A curved body panel, 3 mm thick, is held to an upright by an M5 socket screw that lies deep behind it, and the space between has to be bridged so that the screw can pull the panel in without bending it. Measured along the screw from the upright's flat face, the panel's outer skin is 60 mm away, and it slopes at about 50 degrees to that face. The panel has a 23 mm hole there for the tool. The upright is a slotted aluminium profile: the screw goes into a nut in a slot, 8.2 mm wide, that runs up the middle of that face. The same piece should fit on the robot's left and right, where the slope is mirrored. Rain runs down the panel and must not get in behind it. Each robot has four of these places at this height, which makes 120 a year.

The piece is a deep cup: its floor bears on the upright under the screw head, and its slanted mouth is bonded behind the panel. The clamping force then runs from floor to upright, and the panel is only located.

The slanted mouth has to follow the panel's curve, which makes PA12 powder printing the simple choice; it is dyed black, so the hole looks dark.

The tube is 27 mm outside and 22.5 mm inside, behind the panel's hole. At the sides a flange, 35 mm wide over all and about 3.5 mm thick, adds to the glue's area; with the tube's rim it closes the gap against rain. The floor is 3 mm thick with a 5.5 mm hole. The screw's head is 8.5 mm wide and the upright's slot 8.2 mm, so on its own the head would press the floor into the slot. It therefore bears on a steel washer, 15 mm wide and 1.2 mm thick, which reaches 3.4 mm past the slot on each side and carries the force to both. The washer goes in through the tube, and leaves a 10 mm long screw 4.8 mm of thread in the nut, about one diameter.

The mouth is cut to the panel's plan at one height and drawn straight up and down. The piece is therefore the same above and below its middle, and turned upside down it fits the other side.

The part in CadQuery (millimetres):

```python
"""Middle well. The screw runs along y at x = 196, z = 0; the upright's face is at y = -75, and the mouth opens toward -y."""

import math
import cadquery as cq

CLEAR = {3: 3.4, 4: 4.5, 5: 5.5, 6: 6.6, 8: 9}  # clearance holes, ISO 273
COVER_WALL = 3
TORSO_Z0 = 493
TORSO_Z1 = 1094
TORSO_ROWS = [(TORSO_Z0, 247, 202), (TORSO_Z1, 232, 198)]  # z, half width, half depth
TORSO_N = 2.65
TORSO_DRAFT = 3
WELL_X = 196
WELL_D = 23
WELL_ZS = (556, 833, 1075)
POST = 30
POST_Y = 60


def oval(a, b, n, turn):
    """The point of a full oval (2 an ellipse, 6 nearly square) at that angle."""
    c, s = math.cos(turn), math.sin(turn)
    r = (abs(c) ** n + abs(s) ** n) ** (-1 / n)
    return a * r * c, b * r * s


def sunk(grid, depth):
    """Rows of points, each moved so far into the surface that they span; the first and last row stay level."""
    out = []
    for i, row in enumerate(grid):
        below, above, moved = grid[max(i - 1, 0)], grid[min(i + 1, len(grid) - 1)], []
        for k, p in enumerate(row):
            before, after = row[max(k - 1, 0)], row[min(k + 1, len(row) - 1)]
            along, rise = (
                sum((v.normalized() for v in (p - a, b - p) if v.Length), cq.Vector())
                for a, b in ((before, after), (below[k], above[k]))
            )
            normal = along.cross(rise).normalized()
            if i in (0, len(grid) - 1):
                normal = cq.Vector(normal.x, normal.y, 0) * (1 / (normal.x**2 + normal.y**2))
            moved.append(p - normal * depth)
        out.append(moved)
    return out


def between(rows, z):
    """The sizes at z, on the straight line through two rows."""
    (z0, *low), (z1, *high) = rows
    return [u + (v - u) * (z - z0) / (z1 - z0) for u, v in zip(low, high)]


def torso_plan(a, b, turn):
    """A point of the torso's plan. Each half leans in from the seam for draft."""
    x, y = oval(a, b, TORSO_N, turn)
    return x * (1 - abs(y) / a * math.tan(math.radians(TORSO_DRAFT))), y


def torso_section(z, depth):
    """The outline of the torso's rear half at z, run on past the seam, as a block 30 mm up and down from the screw."""
    lean = math.tan(math.radians(TORSO_DRAFT))
    grid = [
        [cq.Vector(*torso_plan(*between(TORSO_ROWS, level), math.pi * (1 + k / 32)), level) for k in range(-1, 34)]
        for level in (z, z + 1)
    ]
    points = [(p.x, p.y * (0 < k < 32)) for k, p in enumerate(sunk(grid, depth)[0][1:-1])]
    beyond = [(x + math.copysign(30 * lean, x), 30) for x, _ in (points[-1], points[0])]
    return (
        cq.Workplane("XY", origin=(0, 0, -30))
        .spline(points, parameters=list(range(len(points))))
        .lineTo(*beyond[0])
        .lineTo(*beyond[1])
        .close()
        .extrude(60)
    )


def rod(d, y, length):
    """A rod on the screw's axis, from y toward the mouth."""
    return cq.Workplane("XZ", origin=(WELL_X, y, 0)).circle(d / 2).extrude(length)


z = WELL_ZS[1]

face = POST_Y + POST / 2
flange = rod(WELL_D + 12, -face, 110).cut(torso_section(z, COVER_WALL + 4))
well = (
    rod(WELL_D + 4, -face, 110)
    .union(flange)
    .intersect(torso_section(z, COVER_WALL + 0.45))
    .intersect(cq.Workplane("XY").box(2000, 2000, WELL_D + 4.4))  # trims the flange above and below the tube
    .cut(rod(WELL_D - 0.5, -face - 3, 110))
    .cut(rod(CLEAR[5], -face, 3))  # a 15 mm steel washer lies on the floor, under the screw's head
)

result = well
```
